Eight places round a thyristor need a piece that passes a screw's squeeze from a copper flange to a gate finger while keeping the two electrically apart. They differ by 20 V.

Seen from the capsule's axis, the finger is 20 mm wide and ends at radius 71.5 mm. The flange lies 0.8 mm above it and ends at 72 mm. An M3 screw passes through everything at radius 68 mm on the finger's centreline. It is at the flange's potential, so the finger's hole is 4.8 mm, 0.9 mm clear of the screw all round. The screw's thread is in a steel ring that lies on the flange from radius 63.5 to 72 mm and spreads the squeeze. Copper blocks 16 mm wide stand on the radial lines 22.5° to either side, from radius 63.5 to 72 mm. Towards the axis there is free space down to radius 57 mm. The piece is slid in from outside and must not turn round its screw.

A torque of 1 N·m gives about 1.7 kN. The joint gets warm and must not slacken. That makes 40,000 pieces a year.

The squeeze has to last in a warm joint, so the plastic must creep little. PPS with 40% glass does that and insulates 20 V easily. At 40,000 a year it is injection moulded.

The pad is a flat wedge, 0.8 mm thick to fill the gap, from radius 62 to 72 mm. Its sides run parallel to the neighbouring copper blocks with 0.2 mm of play, so the blocks keep it from turning. This shape also reaches well past both edges of the 20 mm finger, so the flange cannot touch the finger there.

The screw hole is 3.4 mm. Where the finger supports the pad under the screw's clamp, about 140 mm² carries 1.7 kN, or 12 MPa on average. Corners are rounded to 0.8 mm. The edges have 1° of draft, so the whole pad lies in one mould half.

The model, in build123d:

```python
"""Gate pad."""

from build123d import *

PLAY = 0.1
TERMINAL_T = 0.4
RING_R = 72
SCREWS = 16
SCREW_R = 68
SPACER_T, SPACER_W, PAD_IN_R = 1.2, 16, 62
M3_CLEAR = 3.4
DRAFT = 0.5
FINGERS = SCREWS // 2

with BuildPart() as part:
    with BuildSketch() as sketch:
        Polygon((0, 0), *[polar(2 * RING_R, side * 180 / FINGERS) for side in (-1, 1)], align=None)
        offset(amount=-SPACER_W / 2 - 2 * PLAY)
        Circle(RING_R, mode=Mode.INTERSECT)
        Circle(PAD_IN_R, mode=Mode.SUBTRACT)
        fillet(sketch.vertices(), 0.8)
        with Locations((SCREW_R, 0)):
            Circle(M3_CLEAR / 2, mode=Mode.SUBTRACT)
    extrude(amount=SPACER_T - TERMINAL_T, taper=2 * DRAFT)

result = part.part
```
